This is the end frame of a two-tier rolling tyre rack, at the end with two fixed wheels. Heights are from the floor, widths from the rack's centre plane.

- Two flat crossbars, 445 mm long and 35 mm deep, join the legs' inner side at heights 168 and 924.
- Washers beside the wheels bear on the legs' outer faces, 219.5 either side.
- A 12.7 mm rod crosses both legs at height 80. Each wheel loads it with 630 N, 45.5 mm outside the leg, and it slopes 1.3 degrees there.
- The top, at 1,657.5 on the centre plane, takes a plumb 9.8 mm bush for a sign bar.
- End tyres lean on the legs up to 1,240.
- Rail bolt heads reach out to 184 either side; keep clear.
- One person may push with 200 N at 1,050.
- Outdoor use, rain. Any coating adds 0.08 mm a face.
- 2,000 a year.

One bent tube gives both legs and the top without welded corners. I choose 19 x 2 mm S355 tube, CNC-bent in one plane and powder-coated after welding. With legs at ±210 mm its outer faces land on 219.5, and its inner edges at 200.5 clear the bolt heads.

The legs stay upright to 1,283 mm, above the leaning tyres, then slope in at 25 degrees to the peak. All three bends use a 75 mm centre-line radius, so one former does them, and about 320 mm of straight remains on each slope to clamp.

The axle holes are 13.5 mm. Coated, they leave 0.64 mm over the tube's 19 mm, which allows 1.9 degrees of slope. If the rod bears on one wall only, the pressure is 630 / (12.7 x 2) = 25 MPa. The legs run on to 45 mm above the floor, leaving 28 mm of tube below each hole, and their open ends drain.

The 10 mm peak hole is drilled after bending, so that it stays round and plumb.

The part in CadQuery (millimetres):

```python
"""Wheel hoop."""

from math import radians, sin, cos, tan
import cadquery as cq

TUBE_D = 19
TUBE_WALL = 2
LEG_Y = 210  # the welding fixture holds the width over the legs within 1 mm
PEAK_Z = 1648
SHOULDER_ANGLE = 25
BEND_R = 75
WHEEL_LEG_Z = 45
BUSH_HOLE = 10
WHEEL_D = 160
AXLE_HOLE = 13.5  # lets the loaded rod slope without jamming
GABLE_Z = PEAK_Z + BEND_R * (1 / sin(radians(SHOULDER_ANGLE)) - 1)
SHOULDER_Z = GABLE_Z - LEG_Y / tan(radians(SHOULDER_ANGLE))
AXLE_Z = WHEEL_D / 2


def hoop(foot_z):
    """A peaked hoop whose legs end foot_z above the floor, drilled for the peak bush."""
    a = radians(SHOULDER_ANGLE)
    setback = BEND_R * tan(a / 2)  # from the shoulder corner to the ends of its bend
    bend_z = SHOULDER_Z - setback
    slope_y, slope_z = LEG_Y - setback * sin(a), SHOULDER_Z + setback * cos(a)
    peak_y, peak_z = BEND_R * cos(a), PEAK_Z - BEND_R * (1 - sin(a))

    path = (
        cq.Workplane("YZ")
        .moveTo(-LEG_Y, foot_z)
        .lineTo(-LEG_Y, bend_z)
        .tangentArcPoint((-slope_y, slope_z), relative=False)
        .lineTo(-peak_y, peak_z)
        .threePointArc((0, PEAK_Z), (peak_y, peak_z))
        .lineTo(slope_y, slope_z)
        .tangentArcPoint((LEG_Y, bend_z), relative=False)
        .lineTo(LEG_Y, foot_z)
    )
    tube = (
        cq.Workplane("XY", origin=(0, -LEG_Y, foot_z))
        .circle(TUBE_D / 2)
        .circle(TUBE_D / 2 - TUBE_WALL)
        .sweep(path)
    )
    bush_hole = (
        cq.Workplane("XY", origin=(0, 0, PEAK_Z))
        .circle(BUSH_HOLE / 2)
        .extrude(TUBE_D, both=True)
    )
    return tube.cut(bush_hole)


axle_hole = (
    cq.Workplane("XZ")
    .center(0, AXLE_Z)
    .circle(AXLE_HOLE / 2)
    .extrude(LEG_Y + TUBE_D, both=True)
)

result = hoop(WHEEL_LEG_Z).cut(axle_hole)
```
